- Upper half of a farm drone's nose. It shields electronics and carries sensors.
- Datum: middle of the body frame's rear face; x forward, z up. The nose hangs 10° down in flight.
- Frame: fills x 0 to 72; its top rises 1° forward, from z 36 to 37.3; M4 threads on top at x 30 and 60, y ±132.
- Lower half: meets at z 0; screws come up at (186, ±108).
- Radar, 560 g, 102 mm foot: at (108, 0, 88), upright in flight; four M4 on 36 mm radius and a 22 mm cable hole.
- Camera windows, 18 mm: (221, ±58, 40). Camera screws: (196, ±24, 56).
- Lamps, 32 x 68 mm: (214, ±160, 16); screws at x 176, y ±152 and ±168, z 38.
- Recess unit, 36 mm square: centred on z 0 from x 224.
- Hopper behind: stay outside the lines from (-70, ±158) to (18, ±96).
- About 20 W inside. Sun, rain, 3 g landings.
- 20,000 a year.

The sensors fix most of this shape: a ridge under the radar, a brow for the cameras and a shoulder at each lamp. Moulding makes all of it in one 2.5 mm skin. ASA keeps its colour in the sun without paint.

Its flat edge at z 0 lets it lift off the lower half with the radar, cameras and lamps attached. Cameras and lamps hang on posts inside, with 2.8 mm holes for tapping screws. Two more posts take the screws from below.

The M4 frame screws go down 9.5 mm wells, so they clamp the skin straight onto the frame. A notch fits over the frame, and the rear edge is cut away for the hopper.

The radar's holes lean 10° and the camera windows face forward. Neither draws with the mould, so they are drilled in a jig.

At 3 g the radar presses on the ridge with only 16 N, spread over its foot. Fourteen small vents in the ridge's flanks let warm air out. They also admit water, so the electronics need their own sealing.

The part in build123d (millimetres):

```python
"""Nose cover."""

import math
from collections import namedtuple
from functools import cache
from build123d import *

PX, NX, PY, NY, PZ, NZ = (1, 0, 0), (-1, 0, 0), (0, 1, 0), (0, -1, 0), (0, 0, 1), (0, 0, -1)
AXES = {"+X": PX, "-X": NX, "+Y": PY, "-Y": NY, "+Z": PZ, "-Z": NZ}
BOTH = (1, -1)
DRAFT = 1
LEAN = math.tan(math.radians(DRAFT))
WALL = 2.5  # moulded covers
PITCH = {3: 0.5, 4: 0.7, 5: 0.8, 6: 1, 8: 1.25, 10: 1.5}
CLEAR = {3: 3.4, 4: 4.5, 5: 5.5, 6: 6.6, 8: 8.4}
LAND = 0.1  # a gate's land stands so far out of a curved edge
PILOT = 2.8  # for 3.5 mm tapping screws
FRAME_SLOPE = 10
CROSS_DEPTH = 72
CROSS_HALF_HEIGHT = 36
CROSS_RIB_Y, COVER_SCREW_X = 132, (30, 60)
SLOPE = math.radians(FRAME_SLOPE)
NOSE_UP = Vector(-math.sin(SLOPE), 0, math.cos(SLOPE))
NOSE_FACETS = [((-52, 0, 0), (-1, 0, 0.03)), ((0, 0, 72), (0.12, 0, 1)), ((0, 213, 0), (0, 1, 0.06)), ((0, 209, 48), (0.1, 1, 0.8)), ((92, 213, 0), (0.32, 1, 0.1)), ((204, 0, 0), (1, 0, 0.1)), ((198, 0, 30), (1, 0, 1.1)),
               ((0, 213, 0), (0, 1, -0.35)), ((92, 213, 0), (0.32, 1, -0.45)), ((204, 0, 0), (1, 0, -0.25)), ((0, 0, -56), NZ), ((8, 0, -37), (-1, 0, -0.9))]
RIDGE_FACETS = [((32, 0, 60), (-1, 0, 0.3)), ((108, 0, 77), NOSE_UP), ((176, 0, 89), (0.55, 0, 1)), ((237, 0, 0), (1, 0, 0.06)), ((237, 0, 0), (1, 0, -0.3)), ((108, 64, 77), (0, 1, 0.55)), ((236, 36, 0), (0.6, 1, 0.04)),
                ((236, 36, 0), (0.6, 1, -0.25)), ((0, 0, -62), NZ), ((100, 0, -62), (-1, 0, -0.6)), ((0, 100, 0), (0, 1, -0.3))]
BROW_FACETS = [((150, 0, 0), NX), ((222, 0, 0), (1, 0, 0.03)), ((222, 0, 60), (0.12, 0, 1)), ((0, 76, 0), (0, 1, 0.05)), ((0, 72, 48), (0, 1, 1)), ((222, 0, -2), (1, 0, -0.8)), ((0, 76, -1.4), (0, 1, -0.5)), ((0, 0, -45), NZ)]
LAMP_FACETS = [((140, 0, 0), NX), ((218, 0, 0), (1, 0, 0.03)), ((218, 0, 0), (1, 0, -0.03)), ((218, 0, 58), (-0.1, 0, 1)), ((0, 183, 0), (0, 1, 0.04)), ((0, 183, 0), (0, 1, -0.04)), ((0, 137, 0), (0, -1, 0.04)),
               ((0, 137, 0), (0, -1, -0.04)), ((0, 0, -26), NZ)]
HOPPER_GAP = [(-70, 158), (18, 96), (18, -96), (-70, -158)]
RADAR_AT = (108, 0, 88)
RADAR_D = 100
RADAR_SCREW_R = 36
LENS_AT, LENS_D = (220.8, 58, 40), 18
INTAKE_X, INTAKE_HALF, INTAKE_HIGH = 224, 18, 18
GRILLE_X, GRILLE_Y, GRILLE_SLOTS, GRILLE_PITCH = 132, 71, 7, 8
LAMP_AT, LAMP_SIZE, LAMP_POSTS, LAMP_POST_Z = (214, 160, 16), (32, 68), [(176, 152), (176, 168)], 38
STEREO_POSTS, STEREO_POST_Z = [(196, 24), (196, -24)], 56
NOSE_TIES = [(186, 108), (186, -108)]


def polar(r, angle, z=0):
    return Vector(r * math.cos(math.radians(angle)), r * math.sin(math.radians(angle)), z)


def circle_of(r, count, z=0, first=0):
    return [polar(r, first + k * 360 / count, z) for k in range(count)]


def point(frame, *xyz):
    return (frame * Pos(Vector(*xyz))).position


def way(frame, direction):
    return point(frame, direction) - frame.position


def facing(at, direction):
    """A place whose z points along direction."""
    return Plane(Vector(at), z_dir=Vector(direction)).location


def cone(at, along, d, length, draft=0.0):
    """A round post, d across at its foot; it narrows by the draft angle."""
    plane = Plane(Vector(at), z_dir=Vector(along))
    return Solid.make_cone(d / 2, d / 2 - length * math.tan(math.radians(draft)), length, plane) if draft else Solid.make_cylinder(d / 2, length, plane)


def brick(x0, x1, y0, y1, z0, z1):
    return Solid.make_box(abs(x1 - x0), abs(y1 - y0), abs(z1 - z0), Plane((min(x0, x1), min(y0, y1), min(z0, z1))))


def turned(profile):
    """A ring or disc from its (radius, z) corners."""
    return Solid.revolve(Face(Wire.make_polygon([(r, 0, z) for r, z in profile])), 360, Axis.Z)


def faceted(facets, radius=0.0, inset=0.0, across="y"):
    """The convex body behind these facets and their mirror images, with rounded edges; inset gives the same body a wall further in."""
    planes = [(Vector(p), Vector(n).normalized()) for p, n in facets]
    for axis in across:
        flip = lambda v: Vector(*(-c if a == axis else c for a, c in zip("xyz", v)))
        planes += [(flip(p), flip(n)) for p, n in planes if flip(n) != n]
    solid = brick(-1200, 1200, -1200, 1200, -1200, 1200)
    for p, n in planes:
        solid = solid.split(Plane(p - n * max(radius, inset), z_dir=n), Keep.BOTTOM)
    return solid.offset_3d([], radius - inset, kind=Kind.ARC) if radius > inset else solid


Bore = namedtuple("Bore", "at along d depth kind", defaults=["drill"])  # kind: drill (through), seat (blind), ream, tap (through) or blind (tapped)


def bored(holes):
    """What drills, reamers and taps take away."""
    cuts = []
    for at, along, d, depth, kind in holes:
        at, along = Vector(at), Vector(along).normalized()
        profile = [(0, 0), (d / 2, 0), (d / 2, depth), (0, depth)]
        if kind == "seat":
            profile[3] = (0, depth + 0.3 * d)
        if kind == "blind":
            core, deep = (d - PITCH[d]) / 2, depth + 2 * PITCH[d]
            profile[3:] = [(core, depth), (core, deep), (0, deep + 0.6 * core)]
        cuts.append(facing(at, along) * turned(profile))
    return cuts


Gate = namedtuple("Gate", "pull at out size")  # of a moulding: on its parting, so wide and so deep


def runner(pull, at, out, size, length=0):
    """The melt's way in along the parting; with no length, the flat land on which the gate is trimmed."""
    wide, deep = size
    return Plane(Vector(at), x_dir=AXES[out], z_dir=AXES[pull]).location * brick(-1.2, length, -wide / 2, wide / 2, 0, deep)


def on_frame(x, y, up):
    """A place on a cross frame's drafted top (up = 1) or bottom."""
    return Plane((x, y, up * (CROSS_HALF_HEIGHT + x * LEAN)), x_dir=(1, 0, up * LEAN), z_dir=(-LEAN, 0, up)).location


def cover_seats(up):
    return [on_frame(x, side * CROSS_RIB_Y, up) for x in COVER_SCREW_X for side in BOTH]


def into(seat, d, depth, kind="drill"):
    return Bore(seat.position, way(seat, NZ), d, depth, kind)


def well(seat, inset, d=9.5):
    """The pit in a cover down which a screw goes; seat lies under its floor."""
    return seat * cone((0, 0, WALL - inset), PZ, d + 2 * inset, 90, -2)


RADAR_SEAT = Plane(RADAR_AT, x_dir=PY, z_dir=NOSE_UP).location
LENS_SEATS = [facing((LENS_AT[0], side * LENS_AT[1], LENS_AT[2]), BROW_FACETS[1][1]) for side in BOTH]
NOSE_HOLES = [into(RADAR_SEAT, 22, 3), *[into(RADAR_SEAT * Pos(p), CLEAR[4], 3) for p in circle_of(RADAR_SCREW_R, 4, 0, 45)], *[into(seat, LENS_D, 3) for seat in LENS_SEATS]]


def well_seats(up, ties):
    return cover_seats(up) + [facing((x, y, 0), NZ) for x, y in ties if up < 0]


def with_wells(form, inset, up, ties):
    return form.cut(*[well(seat, inset) for seat in well_seats(up, ties)])


@cache
def nose_skin(inset):
    with BuildPart() as skin:
        add(faceted(NOSE_FACETS, 9, inset))
        add(faceted(RIDGE_FACETS, 7, inset))
        add(faceted(BROW_FACETS, 6, inset))
        lamp = faceted(LAMP_FACETS, 5, inset, "")
        add([lamp, lamp.mirror(Plane.XZ)])
        add(RADAR_SEAT * cone((0, 0, -inset), NZ, RADAR_D + 4 - 1.4 * inset, 20, -22))
    return skin.part


def cover_gate(skin, up):
    beside = INTAKE_HALF + 7 if skin is nose_skin else 0
    return Gate("+Z" if up > 0 else "-Z", (skin(0).bounding_box().max.X + LAND, beside, 0), "+X", (10, 2))


def half_cover(skin, up, ties, posts=()):
    """The upper (1) or lower half of a cover, with its screw wells and posts, notched for the cross frame."""
    posts = [*posts, *[(x, y, 0) for x, y in ties if up > 0]]
    with BuildPart() as cover:
        add(with_wells(skin(0), 0, up, ties))
        add(with_wells(skin(WALL), WALL, up, ties), mode=Mode.SUBTRACT)
        add(brick(-300, 300, -300, 300, 0, -up * 200), mode=Mode.SUBTRACT)
        add([seat * cone((0, 0, 0), PZ, CLEAR[4], WALL) for seat in well_seats(up, ties)], mode=Mode.SUBTRACT)
        for at in posts:
            add(skin(WALL / 2) & cone(at, (0, 0, up), 7 if Vector(at).Z else 6.6, 70, -0.5))
            add(cone(at, (0, 0, up), PILOT, 10), mode=Mode.SUBTRACT)
        add(frame_notch(up), mode=Mode.SUBTRACT)
        add(runner(*cover_gate(skin, up)))
    return cover.part


def frame_notch(up):
    return faceted([((CROSS_DEPTH + 1, 0, 0), (1, 0, up * LEAN)), ((0, 0, up * CROSS_HALF_HEIGHT), (-LEAN, 0, up))])


@cache
def nose_cover_moulding():
    posts = [(x, side * y, LAMP_POST_Z) for x, y in LAMP_POSTS for side in BOTH] + [(x, y, STEREO_POST_Z) for x, y in STEREO_POSTS]
    with BuildPart() as cover:
        add(half_cover(nose_skin, 1, NOSE_TIES, posts))
        with BuildSketch():
            Polygon(*HOPPER_GAP[::-1], align=None)
            with Locations((GRILLE_X, 0)):
                with GridLocations(GRILLE_PITCH, 2 * GRILLE_Y, GRILLE_SLOTS, 2):  # vents in the ridge's flanks
                    Rectangle(4, 6)
        extrude(amount=120, mode=Mode.SUBTRACT)
        add([*lamp_windows(), air_intake()], mode=Mode.SUBTRACT)
    return cover.part


def air_intake(inset=0, lean=0):
    return faceted([((INTAKE_X, 0, 0), NX), ((INTAKE_X + 20, 0, 0), PX), ((INTAKE_X, INTAKE_HALF, 0), (lean, 1, 0.03)), ((INTAKE_X, 0, INTAKE_HIGH), (lean, 0, 1))], 0, inset, "yz")


def lamp_windows():
    (x, y, z), (wide, high) = LAMP_AT, LAMP_SIZE
    window = faceted([((-6, 0, 0), NX), ((9, 0, 0), PX), ((0, wide / 2 + 0.9, 0), (0, 1, 0.012)), ((0, wide / 2 + 0.9, 0), (0, 1, -0.03)), ((0, 0, z + high / 2 + 0.3), PZ), ((0, 0, z - high / 2 - 0.3), NZ)])
    return [Pos(x, side * y, 0) * window for side in BOTH]


blank = nose_cover_moulding()
holes = NOSE_HOLES

with BuildPart() as piece:
    add(blank)
    for cut in bored(holes):
        add(cut, mode=Mode.SUBTRACT)

result = piece.part
```
